This part carries a laser cutting head on the output of a tilting joint.

Datum: the joint's axis, with y up along the head.

**Joint side**
- Output disc 76 mm in diameter, to be centred by its rim over 3 mm
- Twelve M4 threads on a 57 mm circle, the first at 0°
- A 4 mm dowel on the same circle at 15°, 6 mm proud, which sets the angle

**Head side**
- Flat face 110 mm wide, from y = −90 to 150
- Four M6 threads at x = ±40, y = 75 and 135
- A 6 mm dowel hole, 10 mm deep, at x = 0, y = −45
- A 6 mm dowel standing 12 mm proud at x = 0, y = 135

**Above the head**
- A hose bracket takes two M6 screws at x = ±35, y = 215.

**Load**
- Head and hoses 12.2 kg; joint torque up to 157 N m

The head must go back to the same place after a change. 40 a year.

Everything here is about position, and the part moves with the wrist, so it should be light. I mill it from a laser-cut blank of 6061-T6, 110 x 295 x 15 mm, and anodise it.

A recess of 76.03 mm, 3 mm deep, centres the joint's output. The 4 mm dowel only sets the angle, so it gets a slot that points to the axis. A round hole would fight the recess. On the head side, a 6 x 20 mm dowel pressed into the round hole at y = −45 stands 8 mm out and places the head, and a slot at y = 135 sets its angle. The slots are 0.03 mm wider than their dowels and have 2 mm of play lengthwise.

The M4 heads sit in 4.5 mm counterbores, 0.5 mm below the face, so the cutting head lies flat. That leaves 15 − 3 − 4.5 = 7.5 mm under each screw head. At 157 N m each of the twelve screws sees 157 / (12 × 0.0285) = 460 N.

CAD program (CadQuery, mm):

```python
"""Head plate. B's output is let into its face z = 0; y points up."""

import cadquery as cq

CLEAR = {3: 3.4, 4: 4.5, 5: 5.5, 6: 6.6, 8: 9, 10: 11, 12: 13.5, 16: 17.5, 24: 25}  # clearance holes
PIN = (6, 20)
WRIST_PIN = (4, 12)
PIN_SLOT = (0.03, 2)  # in the wrist, a dowel that only sets an angle lies in a slot: its room across and along


def pm(a, middle=0):
    return middle - a, middle + a


def grid(xs, ys):
    return [(x, y) for x in xs for y in ys]


JOINTS = {
    "B": dict(screw=4, out_d=76, out_pcd=57),
}
SPIGOT = 3
HEAD = (110, 110)
HEAD_PLATE_T, HEAD_PLATE_TOP, HEAD_PINS = 15, 240, grid([0], (-45, 135))
HEAD_PLATE_PIN, HEAD_PLATE_SLOT = HEAD_PINS
HEAD_SCREWS, BRACKET_SCREWS = grid(pm(40), (75, 135)), grid(pm(35), [215])
OUTPUT_SLOT_DEPTH = SPIGOT + WRIST_PIN[1] / 2 + 1  # for the dowel in a reducer's output; the slot points to the axis


def slot(points, wide, play, angle, depth):
    """A hole that is drawn out by play."""
    return cq.Workplane("XY").pushPoints(points).slot2D(play + wide, wide, angle).extrude(depth)


def pin_slot(point, pin, angle, depth):
    return slot([point], pin[0] + PIN_SLOT[0], PIN_SLOT[1], angle, depth)


def output_slot(j):
    """Takes the output's dowel, in the face z = 0 of what is carried."""
    return pin_slot((j["out_pcd"] / 2, 0), WRIST_PIN, 0, OUTPUT_SLOT_DEPTH).rotate((0, 0, 0), (0, 0, 1), 15)


j, t = JOINTS["B"], HEAD_PLATE_T
plate = (
    cq.Workplane("XY")
    .center(0, (HEAD_PLATE_TOP - HEAD[1] / 2) / 2)
    .rect(HEAD[0], HEAD_PLATE_TOP + HEAD[1] / 2)
    .extrude(t)
    .edges("|Z")
    .fillet(10)
    .cut(cq.Workplane("XY").circle((j["out_d"] + 0.03) / 2).extrude(SPIGOT))
)
plate = (
    plate.copyWorkplane(cq.Workplane("XY", origin=(0, 0, t)))
    .polarArray(j["out_pcd"] / 2, 0, 360, 12)
    .cboreHole(CLEAR[j["screw"]], 8, 4.5)
    .cut(output_slot(j))
    .pushPoints(HEAD_SCREWS)
    .hole(CLEAR[6])
    .pushPoints([HEAD_PLATE_PIN])
    .hole(PIN[0])
    .cut(pin_slot(HEAD_PLATE_SLOT, PIN, 90, t))
    .pushPoints(BRACKET_SCREWS)
    .hole(6)
)

result = plate
```
